Two M3 button-head screws hold a drone's nylon propeller to its motor. Tightened straight onto the nylon, the 5.7 mm heads would sink in and the joint would loosen. A part is needed between the heads and the hub.

- Hub: flat on top, 22 mm across.
- Screws: 6 mm either side of the axis.
- A 4 mm motor shaft stands 1.5 mm out of the hub's top and must not foul the part or the screws.
- Thrust pulls the propeller up with 22 N; the torque is up to 0.5 N m.
- It spins at 5,300 rpm, so it must be light and balanced.
- 4,000 a year, for outdoor use.

This is a flat washer with three holes, so it is laser-cut from 5052 sheet, tumbled to take off the edges and anodised. Aluminium spreads the screw load at little weight.

The thickness is 1.5 mm, which brings the top level with the shaft's end. The disc is 21 mm across, just inside the hub's edge, and leaves 2.9 mm of metal outside each screw hole. The centre hole is 4.3 mm: the propeller's own bore centres it on the shaft, so the cap needs only clearance. The screw holes are 3.2 mm. Between them and the centre hole 2.25 mm remains. The outline is symmetric about the axis, so the cap adds no imbalance of its own.

The model, in CadQuery:

```python
"""Propeller cap."""

import math
import cadquery as cq

CLEAR = {1.6: 1.8, 2: 2.2, 2.5: 2.7, 3: 3.2}
SHAFT_D = 4
PROP_BOLTS = 12
PROP_CAP_D = 21
PROP_CAP_T = 1.5


def polar(r, angle):
    return r * math.cos(math.radians(angle)), r * math.sin(math.radians(angle))


def bolt_circle(d, count, first):
    return [polar(d / 2, first + 360 * k / count) for k in range(count)]


PROP_HOLES = bolt_circle(PROP_BOLTS, 2, 0)

cap = (
    cq.Workplane("XY")
    .circle(PROP_CAP_D / 2)
    .circle((SHAFT_D + 0.3) / 2)
    .extrude(PROP_CAP_T)
    .faces(">Z")
    .workplane(origin=(0, 0, PROP_CAP_T))
    .pushPoints(PROP_HOLES)
    .hole(CLEAR[3])
)

result = cap
```
